A laser scanner sits low in the nose of a scrubbing robot and looks out through a slot. Behind it a wet brush throws spray. Something must stand between them. Take the scanner's axis as datum, y rearward, z from the floor. The scanner is 70 mm across, from z 126 up, and scans between z 143 and 157. The slot gives it about 145 degrees of view ahead, with its top at z 170. The part stands on a steel shelf at z 106 that ends 30 mm ahead of the axis. Castor nuts, 15 mm across corners, stand on that shelf at x ±119, y 15. The scanner's lead leaves rearward at z 134, and its plug is 12.4 × 6.5 mm. Frame tubes pass overhead at z 243. There is no load but splashes and a cleaning cloth. We build 200 robots a year.

A screen with two wings does this: a middle of 120 mm behind the scanner, and a wing on each side that comes forward at 40 degrees. The middle leaves 9 mm behind the scanner. The wings pass between scanner and castor nuts, about 7 mm clear of the nuts.

The wing tips end 27 mm ahead of the scanner's axis, 146 mm out. Seen from the scanner they lie just outside the slot's view, so they hide nothing of the floor ahead. The top is at z 185, 15 mm above the slot.

It carries nothing, so 2 mm mild steel is enough. It is laser cut with two bends, welded to the shelf and powder coated black. A 20 mm hole at z 134 takes a grommet of 16 mm bore, which the plug passes. The bare plug fills only 81 of the bore's 201 mm², and spray would come through the rest onto the scanner's socket. So the plug is wrapped in closed-cell foam tape until it fills the bore: a 3 mm strip on each flat side, then one turn of 2 mm tape round it all. That makes it about 16.5 mm both ways, and the foam gives as the plug is pushed in.

The part in build123d (millimetres):

```python
"""Lidar liner. Stands on the castor box behind the lower lidar, and keeps the roller's spray off it.

Here y counts from the robot's drive axle: the scanner's axis lies at y = -506. z is from the floor.
"""

from itertools import pairwise
from build123d import *

LINER_PLAN, LINER_T, LINER_TOP = [(146, -533), (60, -460)], 2, 185  # black wall behind the scanner's slot in the nose
UPPER_LIDAR_Y = -371
LOWER_LIDAR_Y = -506
USB_WAY = 16  # passes a USB-C plug, 12.35 x 6.5
HEAVY = 6
GROMMET_HOLE = USB_WAY + 4
BOX_LOW = 100
SPINE_T = 3
BRIM_Z = 900
LEFT, RIGHT, AFT, FORE, UP, DOWN = (Vector(v) for v in ((1, 0, 0), (-1, 0, 0), (0, 1, 0), (0, -1, 0), (0, 0, 1), (0, 0, -1)))
HANGING = (Align.CENTER, Align.CENTER, Align.MAX)
CUT = Mode.SUBTRACT


def at(point, out=UP, along=None):
    """A place whose z points out, and whose x lies along the given way."""
    return Location(Plane(point, x_dir=along, z_dir=out))


def below(places, depth):
    return [place * Pos(0, 0, -depth) for place in places]


def symmetric(points):
    return [*points, *((-x, y) for x, y in reversed(points))]


def drill(places, d, depth, start=-1):
    """Holes down the z of each place, in the part that is being built."""
    with Locations(*below(places, start)):
        Cylinder(d / 2, depth - start, align=HANGING, mode=CUT)


def folded(plane, points, t, r=None):
    """Section of a folded sheet: points are the corners of one face, the metal lies on their left, r is the inside radius."""
    r, face = r or t, [Vector(p) for p in points]
    ways = [(b - a).normalized() for a, b in pairwise(face)]
    left = [Vector(-w.Y, w.X) for w in ways]
    back = [face[0] + left[0] * t, *(p + (m + n) * (t / (1 + m.dot(n))) for p, (m, n) in zip(face[1:], pairwise(left))), face[-1] + left[-1] * t]
    with BuildSketch(plane) as sketch:
        Polygon(*face, *reversed(back), align=None)
        for p, q, (u, v) in zip(face[1:], back[1:], pairwise(ways)):
            for corner, radius in zip((q, p) if u.cross(v).Z > 0 else (p, q), (r, r + t)):
                fillet(sketch.vertices().sort_by_distance(corner)[0], radius)
    return sketch.sketch


BOOM_Z = BRIM_Z + SPINE_T
LIDAR_RISER = 20
LIDARS = [Pos(0, LOWER_LIDAR_Y, BOX_LOW + HEAVY + LIDAR_RISER), at((0, UPPER_LIDAR_Y, BOOM_Z), DOWN, RIGHT)]
LIDAR_SOCKETS = [at((0, 0, 0), DOWN, LEFT), at((0, 35, 8), AFT)]
LINER_WAY = at((0, LINER_PLAN[-1][1], (LIDARS[0] * LIDAR_SOCKETS[1]).position.Z), AFT)  # for the lower lidar's plug, wrapped in foam tape to fill the grommet

foot = BOX_LOW + HEAVY
with BuildPart() as part:
    extrude(folded(Plane.XY.offset(foot), symmetric(LINER_PLAN), LINER_T), LINER_TOP - foot)
    drill([LINER_WAY], GROMMET_HOLE, LINER_T)

result = part.part
```
